Eight modular devices, each 17.8 mm wide, stand side by side in a plastic wall box. Please design the rail that they clip onto. Any maker's device with a foot for the 35 × 7.5 mm rail of EN 60715 must fit, now and in ten years.

The rail lies flat on a moulded plate. Measured along it from its middle, the plate has two round pegs at ±25 mm, 5.1 mm in diameter and 1.5 mm high, to set it straight. At ±50 mm there are holes for 3.5 mm tapping screws, whose heads are 6.6 mm wide and 2.9 mm high. The box's walls stand 71.8 mm to the left of the middle and 75.8 mm to the right.

A hand working a device may pull it forward with 30 N. The air is damp at times and reaches 80 °C. One a box, 20,000 a year.

EN 60715 settles the section: a top hat 35 mm wide, 7.5 mm high and 1 mm thick. It is roll-formed from steel strip with the slots punched first, then cut off and zinc plated against damp.

The length is 140 mm, which leaves 1.8 mm to the left wall. The devices measure 8 × 17.8 = 142.4 mm, so the outer two overhang by 1.2 mm each and still sit on 16.6 mm of rail.

Five slots of 15 × 5.3 mm lie 25 mm apart. Two fit over the pegs with 0.2 mm of play across, and the outer two take the screws. A 6.6 mm head would cover the slot's edges by only 0.65 mm, so each screw gets a washer. Head and 0.8 mm washer end 2.8 mm below the rail's front.

Pulled with 30 N midway between the screws, the rail bends with 30 × 100 / 4 = 750 N·mm, or about 11 MPa.

The part in CadQuery (millimetres):

```python
"""DIN rail."""

import cadquery as cq

RAIL_L = 140
RAIL_T = 1
RAIL_R = 0.8
RAIL_PATH = [(-17.5, 7), (-13, 7), (-13, 0.5), (13, 0.5), (13, 7), (17.5, 7)]
RAIL_SLOT, RAIL_SLOTS = (15, 5.3), range(-50, 51, 25)

# Both sides of the strip, half a thickness from its centre line
half = RAIL_T / 2
shifts = [0, half, half, -half, -half, 0]
top = [(y + s, z + half) for (y, z), s in zip(RAIL_PATH, shifts)]
bottom = [(y - s, z - half) for (y, z), s in zip(RAIL_PATH, shifts)]

rail = (
    cq.Workplane("YZ")
    .polyline(top + bottom[::-1])
    .close()
    .extrude(RAIL_L / 2, both=True)
)

# Inside of the bends, then outside
rail = (
    rail.edges("|X")
    .edges(cq.selectors.BoxSelector((-1, -14, 0.5), (1, 14, 7)))
    .fillet(RAIL_R)
)
rail = (
    rail.edges("|X and (<Z or >Z)")
    .edges(cq.selectors.BoxSelector((-1, -14, -1), (1, 14, 8)))
    .fillet(RAIL_R + RAIL_T)
)

slots = (
    cq.Workplane("XY")
    .pushPoints([(x, 0) for x in RAIL_SLOTS])
    .slot2D(*RAIL_SLOT)
    .extrude(RAIL_T)
)

result = rail.cut(slots)
```
